- Steadies a blowlamp's burner, which otherwise stands on one thin tube.
- Datum: tank axis and ground; x forward, z up, all in one vertical plane.
- Burner: axis through x 0, z 154 mm, rising 16 degrees forward; body 41.7 mm across from −9 to 81 mm along it. In front a cone narrows from 26.5 mm (at 84.6 mm) to 21 mm (at 92.5 mm), then a 19.5 mm outlet.
- Rear fixing: M5 screw through a steel arm at x −52.5, z 108 mm; the arm's top face slopes 33 degrees down toward the tank.
- Front fixing: M4 tapped boss, facing forward, at x 44.3, z 75 mm.
- Load: 30 N down at the outlet, 100 mm forward.
- Outlet metal near 400 °C; outdoors.
- Must come off with a screwdriver and spanner. 20,000 a year.

One strip can reach both fixings and hold the cone between them. It runs from the arm over the burner, turns down across the front, passes back underneath and drops to the boss.

At the front it widens to a 31 mm eye with a 23.4 mm hole. The hole passes the 21 mm neck and meets the cone 89 mm along the axis. Elsewhere the strip stays 0.5 mm off the body, for heat and for scatter in the bends. The front foot has a slot 2 mm longer than its 4.5 mm width for the same reason.

I use S235 steel, 13 × 2 mm, blanked, pierced, bent and blackened: cheap, and stiffer than brass when hot. The outlet's 30 N becomes about 34 N at the eye, 43.5 mm ahead of the front leg. If the slotted foot took all that moment, it would see 1,480/5.7 = 260 MPa, above the steel's 235. The rear run must share the load, so this needs a test.

The model, in FreeCAD:

```python
"""Burner strap."""

from math import radians, sin, tan
import FreeCAD as App
import Part
from FreeCAD import Vector

PLAY = 0.1  # on the diameter of a soldered socket or a slip fit
BOSS_X, BOSS_Z = 44.3, 75
BURNER_Z, BURNER_RISE = 154, 16
SHROUD_D = 40
SHROUD_T = 0.8
NOZZLE_SHOULDER = 81.5
NOZZLE_SLOPE = 22
NOZZLE_NECK = 92.5
NOZZLE_CONE_D = 26.5
NOZZLE_NECK_D = 21
STRIP_T = 2
STRAP_W = 13
STRAP_R = 5
SCREW_AT = 20
M5_HOLE = 5.5
M4_HOLE = 4.5
STRAP_GAP = 0.5  # air between strap and burner, for the bends' scatter and against the heat
STRAP_SET = 2  # slot in the strap's front foot, for the bends' scatter
STRAP_KNEE, KNEE_R, STRAP_BACK, STRAP_FRONT, STRAP_END_Z, EYE_D = 30, 1.6, -11, 89, 65, 31
GRIP_X, GRIP_Z, GRIP_LEAN, GRIP_L = -100, 71.5, 33, 119
RECESS = 5
CAPS_R = (SHROUD_D + PLAY) / 2 + SHROUD_T
ARM_AT = GRIP_L / 2 - RECESS
Y_AXIS = Vector(0, 1, 0)
BURNER = App.Placement(Vector(0, 0, BURNER_Z), App.Rotation(Y_AXIS, 90 - BURNER_RISE))  # z toward the nozzle, x downward
GRIP = App.Placement(Vector(GRIP_X, 0, GRIP_Z), App.Rotation(Y_AXIS, GRIP_LEAN))  # z up the grip, x toward the tank
BOSS = App.Placement(Vector(BOSS_X, 0, BOSS_Z), App.Rotation(Y_AXIS, 90))


def at(frame, z, x=0, y=0):
    return frame.multVec(Vector(x, y, z))


def z_dir(frame):
    return frame.Rotation.multVec(Vector(0, 0, 1))


def crossing(a, along_a, b, along_b):
    return a + along_a * ((b - a).cross(along_b).y / along_a.cross(along_b).y)


NOZZLE_CONE_START = NOZZLE_SHOULDER + (CAPS_R - NOZZLE_CONE_D / 2) * tan(radians(NOZZLE_SLOPE))
EYE_HOLE = NOZZLE_NECK_D + (NOZZLE_CONE_D - NOZZLE_NECK_D) * (NOZZLE_NECK - STRAP_FRONT) / (NOZZLE_NECK - NOZZLE_CONE_START)


def strap_corners():
    """The middle of the strip, seen from the side, from the upper arm to the front screw."""
    on_arm, off, front = ARM_AT + 1.5 * STRIP_T, CAPS_R + STRAP_GAP + STRIP_T / 2, STRAP_FRONT + STRIP_T / 2
    points = [at(GRIP, on_arm, SCREW_AT - STRAP_W / 2), at(GRIP, on_arm, STRAP_KNEE), at(BURNER, STRAP_BACK, -off), at(BURNER, front, -off), at(BURNER, front, off)]
    end = Vector(BOSS_X + STRIP_T / 2, 0, STRAP_END_Z)
    return [*points, crossing(points[-1], z_dir(BURNER), end, Vector(0, 0, 1)), end]


STRAP_RADII = (KNEE_R, *[STRAP_R] * 4)


def strip(corners, radii, width, thickness=STRIP_T):
    """Bent strip with round ends."""
    first, last = corners[0], corners[-1]
    path = []
    here = first
    for before, corner, after, radius in zip(corners, corners[1:], corners[2:], radii):
        back, ahead = (before - corner).normalize(), (after - corner).normalize()
        half = back.getAngle(ahead) / 2
        middle_r = radius + thickness / 2
        reach = middle_r / tan(half)
        start, end = corner + back * reach, corner + ahead * reach
        middle = corner + (back + ahead).normalize() * (middle_r / sin(half) - middle_r)
        path += [Part.LineSegment(here, start).toShape(), Part.Arc(start, middle, end).toShape()]
        here = end
    path.append(Part.LineSegment(here, last).toShape())

    across = Vector(0, width / 2, 0)
    up = (corners[1] - first).normalize().cross(Y_AXIS) * (thickness / 2)
    section = Part.makePolygon([
        first - across - up,
        first + across - up,
        first + across + up,
        first - across + up,
        first - across - up,
    ])
    body = Part.Wire(path).makePipeShell([section], True, False)

    ends = []
    for edge in body.Edges:
        center = edge.CenterOfMass
        center = Vector(center.x, 0, center.z)
        if min((center - p).Length for p in (first, last)) < 1e-3:
            ends.append(edge)
    return body.makeFillet(width / 2 - 0.5, ends)


EYE_FLAT = CAPS_R + STRAP_GAP - STRAP_R


def outline(frame, z, flat, half_width, bulge):
    """Face with two straight sides and two arcs, the arcs' tops at bulge."""
    a, b = at(frame, z, -flat, half_width), at(frame, z, flat, half_width)
    c, d = at(frame, z, flat, -half_width), at(frame, z, -flat, -half_width)
    return Part.Face(Part.Wire([
        Part.Arc(a, at(frame, z, 0, bulge), b).toShape(),
        Part.LineSegment(b, c).toShape(),
        Part.Arc(c, at(frame, z, 0, -bulge), d).toShape(),
        Part.LineSegment(d, a).toShape(),
    ]))


eye = outline(BURNER, STRAP_FRONT, EYE_FLAT, STRAP_W / 2, EYE_D / 2).extrude(z_dir(BURNER) * STRIP_T)
eye_hole = Part.makeCylinder(EYE_HOLE / 2, 2.2 * STRIP_T, at(BURNER, STRAP_FRONT - 1.1 * STRIP_T), z_dir(BURNER))
arm_hole = Part.makeCylinder(M5_HOLE / 2, 2.2 * STRIP_T, at(GRIP, ARM_AT - 0.1 * STRIP_T, SCREW_AT), z_dir(GRIP))

slot_r = M4_HOLE / 2
slot_a, slot_b = at(BOSS, 0, -STRAP_SET / 2, slot_r), at(BOSS, 0, STRAP_SET / 2, slot_r)
slot_c, slot_d = at(BOSS, 0, STRAP_SET / 2, -slot_r), at(BOSS, 0, -STRAP_SET / 2, -slot_r)
foot_slot = Part.Face(Part.Wire([
    Part.LineSegment(slot_a, slot_b).toShape(),
    Part.Arc(slot_b, at(BOSS, 0, STRAP_SET / 2 + slot_r), slot_c).toShape(),
    Part.LineSegment(slot_c, slot_d).toShape(),
    Part.Arc(slot_d, at(BOSS, 0, -STRAP_SET / 2 - slot_r), slot_a).toShape(),
])).extrude(z_dir(BOSS) * STRIP_T)

strap = strip(strap_corners(), STRAP_RADII, STRAP_W).fuse(eye).removeSplitter()
strap = strap.cut(eye_hole).cut(arm_hole).cut(foot_slot).removeSplitter()

result = strap
Part.show(result)
```
